This is the top plate of a sealed, welded steel hull on a tracked rescue vehicle. Positions are from the hull's centreline (x) and the vehicle's front datum plane (y), in mm.

- Close the hull between side walls 601 apart, from y 27 to y 1672. Partitions stand below at y 580 and 1134.
- Give access under three lids, each 510 long: 310 wide at y 303, and 590 wide at y 857 and 1411. Lid screws are M6, 14 inside the lids' edges.
- Pass two upright frames of 100 x 150, corner radius 6, at x ±229, y 400. Round each, a unit is held by four M6 screws on 88 x 228.
- Pass four M16 cable glands at x ±270, y 120 and 190.
- Four braces push down at x ±177 over the partitions, about 1.5 kN each at 50 degrees.
- Rain, mud and hands reaching in. Keep it light.
- 50 a year.

Most of this plate is openings, so its strips have to do the work. I laser-cut it from 1.5 mm S355.

Each hatch is 60 mm smaller than its lid both ways, which leaves a 30 mm rim for gasket and screws. That makes openings of 250 x 450 and 530 x 450. Between them remain strips 104 mm wide, with a partition under the middle of each, so the braces push on an upright wall and not on free sheet.

Sheet this thin holds no M6 thread. The 58 screw holes are 9.2 mm, for closed blind rivet nuts that also keep water out. The two frame windows have 0.2 mm play all round for fitting before they are seal-welded.

The plate is too large to tumble. The top outer edge and both edges of the hatches, where hands go, are brushed to a 0.3 mm break.

The model, in CadQuery:

```python
"""Deck. Its edges are broken round the top and on both sides of the hatches."""

import cadquery as cq

SIDES = (-1, 1)
SHEET = 1.5
EDGE_BREAK = 0.3  # brushed onto the cut edges of the large sheets; small pieces are tumbled
HULL_X = 302
INSIDE_X = HULL_X - SHEET
HULL_END = 1672
NOSE_Y = (-3, 27)
LID_L = 510
LID_LAP = 30
LID_EDGE = 14
LIDS = [(310, 303), (590, 857), (590, 1411)]  # width and middle of each
NUT_HOLE = 9.2
CONTROLLER_X = 229
CONTROLLER_Y = 400
CONTROLLER_HOLES = (88, 228)
COAMING = (100, 150, 3)
COAMING_R = 6
GLAND_X, GLAND_Y = 270, (120, 190)


def corners_of(width, length):
    return [(a * width / 2, b * length / 2) for a in SIDES for b in SIDES]


def lid_holes(width):
    across, along = round(width / 120), 4
    w, l = width - 2 * LID_EDGE, LID_L - 2 * LID_EDGE
    return [(w * (i / across - 0.5), l * (j / along - 0.5)) for i in range(across + 1) for j in range(along + 1) if i in (0, across) or j in (0, along)]


LID_SCREWS = [(x, middle + y) for width, middle in LIDS for x, y in lid_holes(width)]
CONTROLLER_SCREWS = [(s * CONTROLLER_X + x, CONTROLLER_Y + y) for s in SIDES for x, y in corners_of(*CONTROLLER_HOLES)]
GLANDS = [(s * GLAND_X, y) for s in SIDES for y in GLAND_Y]


def opening(width, length, radius, x, y):
    return (
        cq.Workplane("XY")
        .box(width, length, SHEET, centered=(True, True, False))
        .edges("|Z")
        .fillet(radius)
        .translate((x, y, 0))
    )


deck = (
    cq.Workplane("XY")
    .box(2 * INSIDE_X, HULL_END - NOSE_Y[1], SHEET, centered=(True, False, False))
    .translate((0, NOSE_Y[1], 0))
    .faces(">Z")
    .edges()
    .chamfer(EDGE_BREAK)
)

# hatches, broken on both sides
for width, middle in LIDS:
    under_lid = cq.selectors.BoxSelector(
        (-width / 2, middle - LID_L / 2, -SHEET),
        (width / 2, middle + LID_L / 2, 2 * SHEET),
    )
    deck = (
        deck.cut(opening(width - 2 * LID_LAP, LID_L - 2 * LID_LAP, 8, 0, middle))
        .faces("|Z")
        .edges(under_lid)
        .chamfer(EDGE_BREAK)
    )

for s in SIDES:
    deck = deck.cut(opening(COAMING[0] + 0.4, COAMING[1] + 0.4, COAMING_R, s * CONTROLLER_X, CONTROLLER_Y))

screw_holes = cq.Workplane("XY").pushPoints(LID_SCREWS + CONTROLLER_SCREWS).circle(NUT_HOLE / 2).extrude(SHEET)
gland_holes = cq.Workplane("XY").pushPoints(GLANDS).circle(16.3 / 2).extrude(SHEET)  # M16 x 1.5 cable glands

result = deck.cut(screw_holes).cut(gland_holes)
```
